Four pivots on each arm run on five 608 bearings (8 x 22 x 7 mm), and each bearing needs a closure against dust and release-agent mist. That makes 1,000 a year. Measure from the face round the bearing's bore. The bearing lies 1.0 mm below that face in three places and 1.2 mm in the other two, where its outer ring must stay free of end load. In the first three the closure also keeps the outer ring in its seat. The face has four M2.5 threads on a 27.5 mm circle. A screw with a 12 mm washer holds the inner ring; it turns against the closure and stands 2.7 mm above the face at most. Loads are only light side forces from the links. The workshop opens it to change a bearing.

One cap can serve both depths. A spigot 1 mm long touches the outer ring where the bearing lies 1.0 mm deep, and stays 0.2 mm off it where it lies 1.2 mm deep. The spigot is 0.06 mm smaller than the seat, and about 1.8 mm wide, so it meets the outer ring only.

Inside, an 18.4 mm hollow clears the turning washer. The cap is 6 mm high with a 1.5 mm roof, which leaves 1.8 mm over the screw's head. The outside is 34 mm, enough to surround the four screws. Their heads are sunk 3 mm, with 3 mm of metal left under them.

It is a round part, so I turn it from 6061 bar; the screw holes and a ring 0.6 mm deep in the face are then milled. Under the ring the roof is 0.9 mm thick. Anodising finishes it.

CAD program (OpenSCAD, mm):

```openscad
// Rod cap.

$fn = 96;

RING_PRESS = 0.01;
PILOT_PLAY = 0.06;
CLEAR = 2.9;
CBORE = 4.9;
B608 = [8, 22, 7, 12.5];
ROD_CAP = [34, 6, 27.5, B608];
CAP_SPIGOT = 1;
CAP_SINK = 3;
CAP_ROOF = 1.5;
eps = 0.01;

// M7: the outer ring is pressed in lightly.
function seat_for(bearing) = bearing[1] - RING_PRESS;

module ring(d, count, start = 0)
    for (k = [0 : count - 1])
        rotate(start + 360 * k / count)
            translate([d / 2, 0, 0])
                children();

// Goes down from z = 0.
module hole(d, depth)
    translate([0, 0, -depth])
        cylinder(d = d, h = depth + eps);

module counterbored(sink, depth) {
    hole(CBORE, sink);
    hole(CLEAR, depth);
}

module cap_holes(cap)
    ring(cap[2], 4, 20)
        children();

cap = ROD_CAP;

d = cap[0];
height = cap[1];
bearing = cap[3];
spigot = (seat_for(bearing) - PILOT_PLAY) / 2;
hollow = bearing[1] / 2 - 1.8;
roof = height - CAP_ROOF;
spigot_chamfer = 0.3;
rim_chamfer = 1;

difference() {
    rotate_extrude()
        polygon([
            [0, roof],
            [hollow, roof],
            [hollow, -CAP_SPIGOT],
            [spigot - spigot_chamfer, -CAP_SPIGOT],
            [spigot, -CAP_SPIGOT + spigot_chamfer],
            [spigot, 0],
            [d / 2, 0],
            [d / 2, height - rim_chamfer],
            [d / 2 - rim_chamfer, height],
            [0, height]
        ]);

    translate([0, 0, height - 0.6])
        linear_extrude(0.6 + eps)
            difference() {
                circle(round(0.29 * d));
                circle(round(0.17 * d));
            }

    translate([0, 0, height])
        cap_holes(cap)
            counterbored(height - CAP_SINK, height + eps);
}
```
